A column 40 mm square carries a small handling unit over a slotted aluminium plate, and this piece joins the two so that a trainee can turn the column by at least 50° each way and clamp it again. The column's foot has four M5 threads, 15.25 mm either side of its axis in both directions; the plate has T-slots for M5 nuts, one of them running right under the axis; and wiring ducts on two sides of the column begin 25 mm above the plate, over that slot. A push on the unit can put 40 N m on the joint before the station tips; 50 are made a year.

Turning about the column's axis on two screws in one slot calls for a disc with two curved slots. It is milled from 6061-T6 plate, 100 mm across and 8 mm thick, and anodised.

The slots lie at 37.5 mm radius, where a 10 mm washer clears the column's corners at every angle. They sweep 130°, so the column turns 65° each way, and about 26 mm of metal stays between their ends. Hexagon screws suit them, as a spanner reaches in under the ducts.

The column's four screws come from below and are countersunk, so the disc lies flat on the plate. At 40 N m the rim presses with 40 / 0.05 = 800 N. With the column turned, that can fall outside a slot, where the rim is a strip 9.75 mm wide and about 102 mm long, held only at its ends. A third of the way along, it bends the strip with 4/27 × 800 × 102 = 12,100 N mm. That gives 12,100 / 104 = 116 MPa, or about 140 MPa with the strip's curve. 6061-T6 yields at about 240 MPa, so the disc holds.

CAD program (OpenSCAD, mm):

```openscad
// Foot flange.

$fn = 192;

eps = 0.01;

CLEAR_5 = 5.5;
SUNK_HEAD = 2.24;  // ISO 10642 head, in diameters
COLUMN_PORT = 15.25;
FOOT_D = 100;
FOOT_T = 8;
FOOT_SLOT_R = 37.5;
FOOT_SLOT_SWEEP = 130;

// Points along an arc, without its last one.
function arc(centre, r, start, end) =
    let (n = ceil($fn * abs(end - start) / 360))
    [for (i = [0 : n - 1])
        let (a = start + (end - start) * i / n)
        centre + r * [cos(a), sin(a)]];

module countersink(m, clear, depth) {
    r = SUNK_HEAD * m / 2;
    translate([0, 0, -eps]) {
        cylinder(d = clear, h = depth + 2 * eps);
        cylinder(r1 = r + eps, r2 = m / 2, h = r - m / 2 + eps);
    }
}

module curved_slot(r, sweep, width, middle) {
    start = middle - sweep / 2;
    end = middle + sweep / 2;
    polygon(concat(
        arc([0, 0], r + width / 2, start, end),
        arc(r * [cos(end), sin(end)], width / 2, end, end + 180),
        arc([0, 0], r - width / 2, end, start),
        arc(r * [cos(start), sin(start)], width / 2, start + 180, start + 360)
    ));
}

PORTS = [for (a = [-1, 1], b = [-1, 1]) [a * COLUMN_PORT, b * COLUMN_PORT]];

difference() {
    cylinder(d = FOOT_D, h = FOOT_T);

    translate([0, 0, -eps])
        linear_extrude(FOOT_T + 2 * eps)
            for (middle = [90, 270])
                curved_slot(FOOT_SLOT_R, FOOT_SLOT_SWEEP, CLEAR_5, middle);

    for (p = PORTS)
        translate(p)
            countersink(5, CLEAR_5, FOOT_T);
}
```
